The rear of a robot's round sheet shell is a removable service door. Something has to back up each edge of the opening and hold the door there.

Measured from the shell's vertical axis, angles from the front, heights from the floor:

- Shell: 1.2 mm steel, outside radius 272, ending at 135 degrees on each side.
- Door: the same sheet and radius, starting 0.8 mm further on, from 70 to 292 high. It may be drilled. It weighs about 1.1 kg with its fittings and is pressed when the robot docks.
- A technician takes it off from outside with a hand tool; nothing loose may fall inside.
- Base plate: edge at radius 269.8, top at 74. The shell is lowered over it.
- Deck: underside at 293. Electronics shelf: nearest corner at radius 249.
- The shell is welded and then painted.

Yearly need: 400, one for each edge.

A curved strip of 1.5 mm DC01, laser-cut and rolled to an outside radius of 270.8, lies flat against the inside of both shell and door. It spans 131 to 140 degrees. That puts 19 mm behind the shell for the weld and leaves 23 mm for the door to rest on.

Two holes take M5 clinch nuts, 140 mm apart, so the screws come from outside and the nuts stay captive. They lie at 137.7 degrees, 13 mm past the shell's edge and 11 mm from the strip's free edge.

The strip is 170 mm high, from 96 to 266. Its inner face is at radius 269.3, inside the base plate's edge, so it has to end above the plate's top at 74. The holes are symmetrical about mid-height: turned upside down, the same piece serves the other edge.

The part in CadQuery (millimetres):

```python
"""Door jamb. Laps inside an edge of the shell; the door lies on it."""

from math import cos, radians, sin
import cadquery as cq

SKIN = 1.2
SHEET = 1.5
CLINCH = {3: (4.2, 6.3, 1.5), 4: (5.4, 7.9, 2), 5: (6.4, 8.7, 2), 6: (8.7, 11, 4)}  # shank, body, height
BASE_R = 272
DOOR_SCREW_ANGLE = 137.7
DOOR_SCREW_PITCH = 140
JAMB_FROM, JAMB_TO, JAMB_H = 131, 140, 170


def polar(radius, angle):
    """The point at an angle from the front, counted toward +x."""
    return radius * sin(radians(angle)), -radius * cos(radians(angle))


def door_screws(radius, angle):
    """The two screws of one door edge, on a wall of this radius, with z outward."""
    wall = cq.Plane(
        origin=(*polar(radius, angle), 0),
        xDir=(cos(radians(angle)), sin(radians(angle)), 0),
        normal=(*polar(1, angle), 0),
    )
    return cq.Workplane(wall).pushPoints([(0, -DOOR_SCREW_PITCH / 2), (0, DOOR_SCREW_PITCH / 2)])


def arc_strip(radius, thickness, angle, height):
    """A curved strip about the front direction, centred on z = 0."""
    inner = radius - thickness
    return (
        cq.Workplane("XY")
        .moveTo(*polar(radius, -angle / 2))
        .threePointArc(polar(radius, 0), polar(radius, angle / 2))
        .lineTo(*polar(inner, angle / 2))
        .threePointArc(polar(inner, 0), polar(inner, -angle / 2))
        .close()
        .extrude(height / 2, both=True)
    )


screw_holes = (
    door_screws(BASE_R, DOOR_SCREW_ANGLE - (JAMB_FROM + JAMB_TO) / 2)
    .circle(CLINCH[5][0] / 2)
    .extrude(-2 * (SKIN + SHEET))
)

result = arc_strip(BASE_R - SKIN, SHEET, JAMB_TO - JAMB_FROM, JAMB_H).cut(screw_holes)
```
